This half of a toy dog's left foreleg carries the wheel drive and joins the leg to its shoulder hub. Datum: shoulder axis, x to the tail, y up, z out from the dog's middle, mm.

- Hub: face at z = 40.7, spigot 7.8 wide and 3 high. On radius 6.9: 3.3 holes at 60° and 120°, free 3 mm holes, 6.8 deep, at 222° and 318°, screw holes at 0° and 180°. Wire window 4.6 × 3.5 at (0, −6.65). Torque 2.3 N m, when a child forces the leg against its stop.
- Wheel: axis (−34, −109), tyre 52 × 4.5 centred on z = 54.5; 3 mm axle, inner end at z = 34.
- Gear pins, 1.5 × 16, from z = 37.5, 10.6 from the wheel axis at 148°, 102° and 55°.
- Bearing plate: posts end at z = 45.5, on radius 18 at 170°, 80°, −10° and −100°; 3 mm dowel on 13.5 at −55°.
- Outer half: meets at z = 54.5, leaning in 0.05 per mm above y = −40; 2.2 mm screws at (11, 8), (10, −26), (−8.5, −82.5), and 31 from the wheel axis at 140°.
- Two 0.9 mm motor leads.
- Joint disc: 16 × 2 with a 4 mm peg, glued in from the inner side at (5.5, −51.5), its back at z = 43.7.
- 200,000 yearly.

The hub's torque comes in through four pegs moulded on the leg, 3 mm long. Two of them are 3.3 mm thick and stand only 6.9 mm apart, on one side of the axis. If these two take all of it, each has 2.3 / 0.0069 = 333 N, or 39 MPa of shear. ABS bears about 25 MPa, so two pegs alone are too weak. The spigot has 0.1 mm of play all round, and helps fully only once they have yielded. Two more pegs, 3.04 mm thick, therefore stand in the hub's free holes at 222° and 318°. The four have at most 90 N each, or about 12 MPa, which has to be tested. The seat round them is 3 mm thick, level with the spigot's end, and two screws hold it down.

The foot is a hollow half ball of 24.2 mm radius with a wall of about 2 mm, and it houses the gears. The pins stand in posts on its inside, which grip their last 3.2 mm. Half sleeves on the posts space the gears. The axle runs in a 3.06 mm bore, 7.5 mm long, in a boss at the centre. One moulding therefore sets, on this side, the centre of every gear but the motor's pinion.

The screws for the outer half and the bearing plate enter from this side, in wells, so the leg's outer face stays clean. Two pairs of prongs hold the motor leads on their way down. Posts, pegs and wells all run along z, and a plain two-part mould forms them.

The part in CadQuery (millimetres):

```python
"""Left foreleg inner."""

import math
import cadquery as cq

SHOULDER = (4, 0, 135)
TYRE_R = 26
FRONT_AXLE_X = -30


class SMALL:
    clear, well, boss = 2.4, 4.7, 4.6


SPIGOT, SEAT = 1.5, 3.2  # a boss enters its mate so far, and the screw's head bears so far behind the seam
PIN_DRAFT = 0.6
LEAD_IN = 0.4
MOTOR_WIRE = 0.9
PLUG_WINDOW = (4.6, 3.5, 0.4)  # passes a wheel motor's PicoBlade plug of 4.25 x 3.2
ELBOW_PLATES = [
    (1.5, [(-20, -40), (-6, -42.5), (1, -44), (1, -49), (-6, -48.5), (-20, -46.5)]), (1.5, [(10, -42), (30, -41), (30, -49), (10, -49)]),
    (1.5, [(5.5, -36), (8.5, -36), (8.5, -43), (5.5, -43)]), (1.5, [(8, -60), (13.5, -60), (3.5, -86, 2), (-1.5, -83, 2)]),
    (0.7, [(-45, -58.5), (-9.5, -58.5, 3), (-5, -53.5), (8, -57), (30, -56), (30, -120), (-45, -120)])]


class FORE:
    wheel = (FRONT_AXLE_X - SHOULDER[0], TYRE_R - SHOULDER[2])
    track, kink, splay = 54.5, 40, 0.05
    rows = ((-20.5, -2, 2, 48.5, 54, 2.2, 4), (-20.3, -8, 9, 42.4, 56.5, 2.2, 5), (-13.5, -18, 19, 42.4, 62.5, 2.1, 6), (2, -21.5, 26, 42.4, 66, 2.1, 6),
            (21, -20, 27, 42.4, 66, 2.2, 5), (39, -10, 24.5, 42.6, 65.5, 2.6, 3.5), (57, -8.5, 21.5, 43.2, 65.5, 3, 3), (73, -9, 15.5, 43.8, 65.2, 3, 3),
            (86, -15.5, 7.5, 44, 65, 3, 3), (98, -28, -1.5, 44.2, 64.8, 3, 3), (109, -31, -9, 44.5, 64.5, 3, 3))
    plates = [(1.5, [(-30, -4.5), (-14, -5), (14, 15), (7, 30), (-30, 30)]),
              (0.7, [(-31, -30), (-9, -33), (-1, -36), (35, -34), (35, 29), (-31, 29)]), *ELBOW_PLATES]
    disc, ring = (5.5, -51.5), (23, 41.5)
    screws = [(11, 8), (10, -26), (-8.5, -82.5)]
    hood, toe = (-23, 148), 140
    forks = [(0, -22), (2.5, -68)]


LEG_WALL = 2
DISC_D, DISC_T, DISC_PEG = 16, 2, 4  # peg
BALL_R, HOOD_R, HOOD_SIDE, HOOD_TILT, TOE_R, TOE_SEAT, TOE_PANEL = 24.2, 30, 17, 9, 31, 3.5, 38
WHEEL_EDGE = 3.2
WHEEL_ROOM = 26.8
FOOT_SCREWS, FOOT_SEAT, FOOT_POST = [(18, angle) for angle in (170, 80, -10, -100)], 12.5, 9
HUB_SCREWS, HUB_PEGS, HUB_CORES = ([(6.9, angle) for angle in angles] for angles in ((0, 180), (60, 120), (222, 318)))
HUB_FACE = 40.7
HUB_TIP = 43.7
HUB_HOLE = 3.3
HUB_CORE_PEG = 3.04  # for the hub's free holes, which narrow inward: play at the mouth, a light press at the tip
HUB_SPIGOT = 7.8
HUB_SEAT = 18
HUB_WIRES = (0, -6.65)
FORK, FORK_GAP = (1.4, 3), 2 * MOTOR_WIRE + 0.1  # two such prongs hold a motor's leads
FOOT_PINION, FOOT_WHEEL, FOOT_OUTPUT = (11, 0.4), (31, 0.4), (42, 0.4)  # teeth, module
FOOT_FIRST = -3.7
FOOT_FACE = 1.8
FOOT_GAP = 0.6
FOOT_LAYER = FOOT_FACE + FOOT_GAP
FOOT_SPAN = (0, -FOOT_FACE, -FOOT_FACE - FOOT_LAYER)  # wheel from, to, and the pinion's end
FOOT_MOTOR_ANGLE = 195
FOOT_PIN, FOOT_PIN_Z, FOOT_PIN_SEAT, AXLE, AXLE_Z = (1.5, 16), -17, -13.4, (3, 16), -20.5
PIN_PRESS, PIN_PLAY = 0.02, 0.06  # of steel pins in their seats, and of what turns on them
PIN_ROOM = 0.2
FOOT_DOWEL = (13.5, -55)
DOWEL_D = 3
DOWEL_MOUTH = -6.5


def tan(angle):
    return math.tan(math.radians(angle))


def polar(r, angle):
    return r * math.cos(math.radians(angle)), r * math.sin(math.radians(angle))


def placed(shape, at, z=0.0, angle=0.0):
    """Turns a shape about z, then moves it to its place."""
    return shape.moved(cq.Location((*at, z), (0, 0, 1), angle))


def outline(points, inset=0.0, z=0.0):
    """A closed wire through corners (x, y) or (x, y, radius), moved inward by inset."""
    corners = [cq.Vector(p[0], p[1], z) for p in points]
    count = len(corners)
    hand = math.copysign(1, sum(corners[k - 1].cross(corners[k]).z for k in range(count)))
    runs = []
    for k, corner in enumerate(corners):
        a, b = (corner - corners[k - 1]).normalized(), (corners[(k + 1) % count] - corner).normalized()
        turn = math.atan2(a.cross(b).z, a.dot(b))
        inward = cq.Vector(-(a + b).y, (a + b).x, 0).normalized() * hand
        corner = corner + inward * (inset / math.cos(turn / 2))
        r = max(points[k][2] - inset * hand * math.copysign(1, turn), 0.2) if len(points[k]) > 2 else 0
        leg, bulge = r * abs(math.tan(turn / 2)), r * (1 / math.cos(turn / 2) - 1)
        runs.append((corner - a * leg, corner + (b - a).normalized() * bulge, corner + b * leg) if r else (corner,))
    edges = []
    for k, run in enumerate(runs):
        edges += [cq.Edge.makeThreePointArc(*run)] if len(run) > 1 else []
        edges.append(cq.Edge.makeLine(run[-1], runs[(k + 1) % count][0]))
    return cq.Wire.assembleEdges(edges)


def oblong(length, width, radius=0.0, x=0.0, y=0.0):
    return [(x + a * length / 2, y + b * width / 2, *([radius] if radius else [])) for a, b in ((-1, -1), (1, -1), (1, 1), (-1, 1))]


def prism(points, z0, z1, draft=1.0, inset=0.0):
    """The outline raised from z0 to z1, narrowing on its way by the draft."""
    if not draft:
        return cq.Solid.extrudeLinear(outline(points, inset, z0), [], cq.Vector(0, 0, z1 - z0))
    return cq.Solid.makeLoft([outline(points, inset, z0), outline(points, inset + abs(z1 - z0) * tan(draft), z1)], True)


def post(at, d, z0, z1, flare=0.0):
    """A round of diameter d at z0, which widens toward z1 by the flare."""
    plane = cq.Plane((*at, z0), (0.8, 0.6, 0), (0, 0, z1 - z0))
    length = abs(z1 - z0)
    solid = cq.Solid.makeCone(d / 2, d / 2 + length * tan(flare), length) if flare else cq.Solid.makeCylinder(d / 2, length)
    return solid.moved(cq.Location(plane))


def cored(at, d, mouth, floor):
    """A hole with the least draft, of diameter d half way down."""
    return post(at, d + abs(floor - mouth) * tan(PIN_DRAFT), mouth, floor, -PIN_DRAFT)


def lead_in(at, d, mouth, inward, size=LEAD_IN):
    """The chamfer of a hole that runs from its mouth up (1) or down (-1)."""
    return post(at, d - 0.2, mouth + inward * (size + 0.1), mouth - inward * 0.05, 45)


def pin_seat(at, pin, mouth, seat, floor):
    """Guides a pin from the mouth, and grips it from the seat to the floor."""
    loose, tight, inward = (pin + PIN_PLAY) / 2, (pin - PIN_PRESS) / 2, math.copysign(1, floor - mouth)
    profile = [(0, mouth), (loose + abs(seat - mouth) * tan(PIN_DRAFT), mouth), (loose, seat), (tight, seat + inward * LEAD_IN), (tight, floor), (0, floor)]
    return placed(turned(profile), at, 0, 10)


def half_sleeve(at, pin, z0, z1, toward):
    """Spaces a gear on its pin, and is open toward the teeth that pass by."""
    angle = math.degrees(math.atan2(toward[1] - at[1], toward[0] - at[0]))
    back = placed(prism(oblong(4, 8, 0, -2), z0, z1, -PIN_DRAFT), at, 0, angle)
    return post(at, pin + 2, z0, z1, PIN_DRAFT).intersect(back)


def fork(top, foot):
    """Two prongs that hold a pair of leads which run along y."""
    return [prism(oblong(*FORK, 0, side * (FORK_GAP + FORK[0]) / 2), foot, top, PIN_DRAFT) for side in (-1, 1)]


def turned(profile):
    """Corners (r, z), revolved about z."""
    return cq.Workplane("XZ").polyline(profile).close().revolve(360, (0, 0, 0), (0, 1, 0)).val()


def bisect(values, x):
    """How many of the rising values do not exceed x."""
    return sum(value <= x for value in values)


def running(steps):
    """The sums of the steps so far, from 0."""
    sums = [0]
    for step in steps:
        sums.append(sums[-1] + step)
    return sums


def spline_row(rows, u):
    """The row at u (0 to 1) on the cubic B-spline whose control rows these are."""
    last = len(rows) - 3
    knots, t = [0, 0, 0, *range(last + 1), last, last, last], u * last
    k = min(int(t), last - 1)
    d = list(rows[k:k + 4])
    for level in (1, 2, 3):
        for j in range(3, level - 1, -1):
            f = (t - knots[k + j]) / (knots[k + j + 4 - level] - knots[k + j])
            d[j] = [a + (b - a) * f for a, b in zip(d[j - 1], d[j])]
    return d[3]


def stations(rows, grow, count):
    """Evenly spaced rows (x, y0, y1, z0, z1, ...) of the skin that lies grow outside the given one."""
    fine = [spline_row(rows, k / 700) for k in range(701)]
    if grow:
        xs, size = [r[0] for r in fine], abs(grow)
        moved = []
        for r in fine:
            x = r[0] + grow * (2 * (r[0] - xs[0]) / (xs[-1] - xs[0]) - 1)
            near = [(n, math.sqrt(max(size ** 2 - (n[0] - x) ** 2, 0))) for n in fine[max(bisect(xs, x - size - 1e-9) - 1, 0):bisect(xs, x + size + 1e-9)]]
            edges = [way * (max if grow > 0 else min)(way * n[i] + math.copysign(rise, grow) for n, rise in near) for i, way in ((1, -1), (2, 1), (3, -1), (4, 1))]
            moved.append([x, *edges, *r[5:]])
        fine = [r for r in moved if r[2] - r[1] > 0.7 and r[4] - r[3] > 0.7]
    run = running(math.hypot(b[0] - a[0], max(abs(v - u) for u, v in zip(a[1:5], b[1:5]))) for a, b in zip(fine, fine[1:]))
    spots = [(min(bisect(run, s := run[-1] * k / (count - 1)), len(fine) - 1) - 1, s) for k in range(count)]
    return [[a + (b - a) * (s - run[i]) / (run[i + 1] - run[i]) for a, b in zip(fine[i], fine[i + 1])] for i, s in spots]


def arch(x, y0, y1, base, top, fullness, draft):
    """Half a section across x: from y1 over the top to y0. Fullness 2 is an ellipse, 6 nearly square."""
    y, half, high = (y0 + y1) / 2, (y1 - y0) / 2, top - base
    lean = min(tan(draft) * abs(high), 0.6 * half)
    turns = [k * math.pi / 200 for k in range(201)]
    rise = [math.sin(t) ** (2 / fullness) if 0 < k < 200 else 0 for k, t in enumerate(turns)]
    fine = [(y + (half - lean * r) * math.copysign(abs(math.cos(t)) ** (2 / fullness), math.cos(t)), base + high * r) for t, r in zip(turns, rise)]
    run = running(math.dist(a, b) for a, b in zip(fine, fine[1:]))
    spots = [(min(bisect(run, s := run[-1] * k / 14), 200) - 1, s) for k in range(15)]
    points = [cq.Vector(x, *(a + (b - a) * (s - run[i]) / (run[i + 1] - run[i]) for a, b in zip(fine[i], fine[i + 1]))) for i, s in spots]
    ways = [cq.Vector(0, -lean, way * high).normalized() * (run[-1] / 14) for way in (1, -1)]
    return cq.Edge.makeSpline(points, tangents=ways, parameters=list(range(15)), scale=False)


def half_section(x, y0, y1, base, top, fullness):
    return cq.Wire.assembleEdges([arch(x, y0, y1, base, top, fullness, 1.2), cq.Edge.makeLine(cq.Vector(x, y0, base), cq.Vector(x, y1, base))])


def leg_seam(leg, y):
    """How far out the seam of a leg lies at the height y: the thigh splays, the shank is plumb."""
    return leg.track - leg.splay * max(leg.kink + y, 0)


def inboard(leg):
    """All that lies inward of a leg's seam."""
    top, foot = 60, -160
    side = [(top, leg_seam(leg, top)), (-leg.kink, leg.track), (foot, leg.track), (foot, 0), (top, 0)]
    return cq.Workplane("YZ").polyline(side).close().extrude(110, both=True).val()


def leg_skin(leg, grow):
    sections = []
    for depth, x0, x1, z0, _, _, inner in stations(leg.rows, grow, 30):
        base = leg_seam(leg, -depth) + 0.5 + abs(grow) / 2
        sections.append(half_section(depth, x0, x1, base, z0, inner))
    return placed(cq.Solid.makeLoft(sections), (0, 0), 0, -90)


def pitch_radius(gear):
    teeth, module = gear
    return teeth * module / 2


FOOT_CIRCLE = pitch_radius(FOOT_OUTPUT) + pitch_radius(FOOT_PINION)
FOOT_STEP = 2 * math.degrees(math.asin((pitch_radius(FOOT_WHEEL) + pitch_radius(FOOT_PINION)) / 2 / FOOT_CIRCLE))
FOOT_PINS = [polar(FOOT_CIRCLE, FOOT_MOTOR_ANGLE - k * FOOT_STEP) for k in (1, 2, 3)]
FOOT_GEAR_Z = [FOOT_FIRST - k * FOOT_LAYER for k in range(3)]


def dome(r):
    return placed(cq.Solid.makeSphere(r, angleDegrees1=-6, angleDegrees2=90), (0, 0), 0, -60)


def sector(start, end):
    return [(0, 0), *(polar(60, start + (end - start) * k / 3) for k in range(4))]


def hood_side(leg, drop):
    """What lies beyond the slanted side of a wheel's hood."""
    return (
        cq.Workplane("XY")
        .box(600, 600, 200, centered=(True, True, False))
        .rotate((0, 0, 0), (0, 1, 0), -HOOD_TILT)
        .rotate((0, 0, 0), (0, 0, 1), sum(leg.hood) / 2 + 15)
        .translate((0, 0, HOOD_SIDE - drop))
        .val()
    )


def at_foot(leg, solid):
    """Moves a shape that rises from the tyre's middle plane to the inner side of a leg's foot."""
    return placed(solid.mirror("XY"), leg.wheel, leg.track)


def leg_screws(leg):
    """Where the screws that close a leg lie, and the seam's height at each."""
    return [(at, leg_seam(leg, at[1])) for at in leg.screws]


def leg_half(leg, additions, room, holes):
    """A leg's inner half: its skin with armour plates, disc seat and wheel hood, hollowed and cut at the seam."""
    ring_d, top = leg.ring
    seam = leg_seam(leg, leg.disc[1])
    hood = dome(HOOD_R).intersect(prism(sector(*leg.hood), -4, 32)).cut(hood_side(leg, 0))
    toe = dome(HOOD_R + 0.5).intersect(prism(sector(leg.hood[1] - TOE_PANEL, leg.hood[1] - 1), -3.5, 9))
    half = leg_skin(leg, 0)
    for grow in sorted({proud for proud, _ in leg.plates}):
        skin = leg_skin(leg, grow)
        half = half.fuse(*(skin.intersect(prism(points, 78, 38)) for proud, points in leg.plates if proud == grow)).clean()
    wheel = placed(cq.Solid.makeSphere(HOOD_R - 1, angleDegrees1=-90, angleDegrees2=90), (0, 0), 0, -90)
    half = half.cut(at_foot(leg, wheel)).clean()
    half = half.fuse(post(leg.disc, ring_d, top, seam + 3, 3), at_foot(leg, hood.fuse(toe).clean()),
                     at_foot(leg, post(polar(TOE_R, leg.toe), SMALL.boss + 0.2, TOE_SEAT, -2, 1)), *additions).clean()
    half = half.cut(room).clean()
    half = half.intersect(inboard(leg)).clean()
    return half.cut(post(leg.disc, DISC_D + 1.2, top + DISC_T + 0.2, top - 3, 12), post(leg.disc, DISC_PEG, top, top + DISC_T + 4.5), *holes).clean()


def leg_room(leg, foot_room, bosses):
    ring_d, top = leg.ring
    seam = leg_seam(leg, leg.disc[1])
    floor = top + DISC_T + 1.9
    hollow = leg_skin(leg, -LEG_WALL).cut(post(leg.disc, ring_d + 0.6, floor, top - 3, 10))
    hollow = hollow.fuse(post(leg.disc, ring_d - 4, floor, seam + 4, 2), at_foot(leg, foot_room))
    return hollow.cut(post(leg.disc, DISC_PEG + 2.6, top + DISC_T + 5.7, top - 3, 1), *bosses)


def inner_leg(leg):
    def foot(solid):
        return at_foot(leg, solid)

    foot_room = dome(HOOD_R - LEG_WALL).intersect(prism(sector(*leg.hood), -4, 32, 1, LEG_WALL - 0.2)).cut(hood_side(leg, LEG_WALL))
    foot_room = foot_room.fuse(dome(BALL_R - LEG_WALL + 0.1)).clean()
    wells, dowel = [polar(*at) for at in FOOT_SCREWS], polar(*FOOT_DOWEL)
    foot_post = turned([(0, FOOT_POST), (2.75, FOOT_POST), (2.8, FOOT_SEAT - 1.8), (3.5, FOOT_SEAT - 1.2), (3.7, 25), (0, 25)])
    bosses = [*(post(at, SMALL.well + 2.4, seam + 4, 35, 0.7) for at, seam in leg_screws(leg)),
              *(foot(placed(foot_post, at)) for at in wells),
              *(foot(post(at, FOOT_PIN[0] + 2.4, -FOOT_PIN_SEAT, 25, 0.6)) for at in FOOT_PINS),
              *(foot(half_sleeve(at, FOOT_PIN[0], 0.1 - FOOT_SPAN[2] - z, 0.5 - FOOT_PIN_SEAT, (0, 0))) for at, z in zip(FOOT_PINS, FOOT_GEAR_Z)),
              foot(post(dowel, DOWEL_D + 2.4, -DOWEL_MOUTH, 25, 0.6)), foot(post((0, 0), AXLE[0] + 2.8, 13.2, 25, 1)),
              *(placed(prong, at) for at in leg.forks for prong in fork(leg_seam(leg, at[1]) - 0.5, 42))]
    toe = polar(TOE_R, leg.toe)
    holes = [foot(post((0, 0), 2 * WHEEL_ROOM, -1, WHEEL_EDGE + 0.5)), foot(post(toe, SMALL.well - 0.2, TOE_SEAT, 20, 1)), foot(cored(toe, SMALL.clear, 5, -1)),
             *(foot(post(at, SMALL.well, FOOT_SEAT, 30, 1)) for at in wells), *(foot(cored(at, SMALL.clear, 14, FOOT_POST - 1)) for at in wells),
             *(foot(pin_seat(at, FOOT_PIN[0], 5, -FOOT_PIN_SEAT, -FOOT_PIN_Z)) for at in FOOT_PINS),
             foot(post((0, 0), AXLE[0] + PIN_PLAY, 12, 0.25 - AXLE_Z)), foot(lead_in((0, 0), AXLE[0] + PIN_PLAY, 13.2, 1)),
             foot(cored(dowel, DOWEL_D + PIN_ROOM, -DOWEL_MOUTH - 1, 15)), foot(lead_in(dowel, DOWEL_D + PIN_ROOM + 0.1, -DOWEL_MOUTH, 1, 0.3)),
             *(post(at, SMALL.well, seam - SEAT, 35, 0.7) for at, seam in leg_screws(leg)), *(post(at, SMALL.clear, seam, seam - 5) for at, seam in leg_screws(leg)),
             *(post(at, SMALL.boss - 0.4, seam + 2, seam - SPIGOT) for at, seam in leg_screws(leg)),
             post((0, 0), HUB_SEAT, HUB_TIP, HUB_TIP + 2, 5), post((0, 0), HUB_SPIGOT + 0.2, 38, HUB_TIP + 0.5), *(post(polar(*at), SMALL.clear, 38, HUB_TIP + 0.5) for at in HUB_SCREWS),
             prism(oblong(*PLUG_WINDOW, *HUB_WIRES), 38, HUB_TIP + 0.5, 0)]
    pegs = [placed(turned([(0, 0.5), (d / 2, 0.5), (d / 2, LEAD_IN - 3), (d / 2 - LEAD_IN, -3), (0, -3)]), polar(*at), HUB_FACE)
            for places, d in ((HUB_PEGS, HUB_HOLE), (HUB_CORES, HUB_CORE_PEG)) for at in places]
    additions = [foot(dome(BALL_R)), post((0, 0), HUB_SEAT + 1.5, HUB_FACE, HUB_TIP - 0.2, 25), *pegs]
    return leg_half(leg, additions, leg_room(leg, foot_room, bosses), holes)


result = cq.Workplane(obj=inner_leg(FORE))
```
